- Job: the upper plain bearing of a telescoping seatpost, guiding a hard-anodised 25 mm tube that slides 170 mm.
- Housing: a seat 28 mm across and 19 mm deep in the top of an aluminium tube, its mouth chamfered 0.5 mm at 45°. Datum is that tube's top face.
- Above the face, a screwed collar comes down to 1.5 mm from it, with 33 mm of diameter free and a 26 mm opening. It must hold the bearing in place.
- Side load: 3 kN at worst, with the post raised.
- Play on the sliding tube: no more than 0.1 mm, or the saddle rattles.
- Greased, behind a wiper, from -20 to 70 °C.
- 20,000 a year.

Acetal slides well on hard anodising and needs little grease. Over the 25 mm tube and a 20 mm bearing length, 3 kN is 6 MPa, which it can carry.

The sleeve is 18.5 mm long in the 19 mm seat, so it can't touch bottom before its flange lands. The flange, 31 mm across and 1.5 mm thick, fills the gap under the collar, and the bearing needs no other fastening. The bore is 25.08 mm, for 0.08 mm of play.

A 1.5 mm slit runs the full length. When the acetal warms by 50 K it grows by nearly half a millimetre around its circumference, and the slit takes that up instead of the bore closing on the tube. A short taper leads the sleeve into its seat.

It is turned from tube, with bore and outside cut in one holding so that they run true, and then slit.

CAD program (OpenSCAD, mm):

```openscad
// Upper bushing. It lies along x from the sleeve's inner end; the housing tube's top face is at x = SLEEVE_L, with the collar toward +x.

$fn = 96;

STANCHION_D = 25;
BUSH_SEAT_D = 28;
BUSH_SEAT_L = 19;
BUSH_PLAY = 0.08;
FLANGE_D = 31;
FLANGE_T = 1.5;
SPLIT = 1.5;

SLEEVE_L = BUSH_SEAT_L - 0.5;
SLEEVE_BORE = STANCHION_D + BUSH_PLAY;
FILLET_R = 0.4;

eps = 0.01;

module bushing() {
    rotate([0, 90, 0])
        rotate_extrude()
            polygon(concat(
                [
                    [SLEEVE_BORE / 2, 0],
                    [(BUSH_SEAT_D - 0.6) / 2, 0],
                    [BUSH_SEAT_D / 2, 0.8]
                ],
                [for (a = [-90 : 7.5 : 0])
                    [BUSH_SEAT_D / 2 + FILLET_R * (1 + sin(a)),
                     SLEEVE_L - FILLET_R * (1 - cos(a))]],
                [
                    [FLANGE_D / 2, SLEEVE_L],
                    [FLANGE_D / 2, SLEEVE_L + FLANGE_T],
                    [SLEEVE_BORE / 2, SLEEVE_L + FLANGE_T]
                ]
            ));
}

module split() {
    translate([-eps, -SPLIT / 2, -FLANGE_D])
        cube([SLEEVE_L + FLANGE_T + 2 * eps, SPLIT, FLANGE_D]);
}

difference() {
    bushing();
    split();
}
```
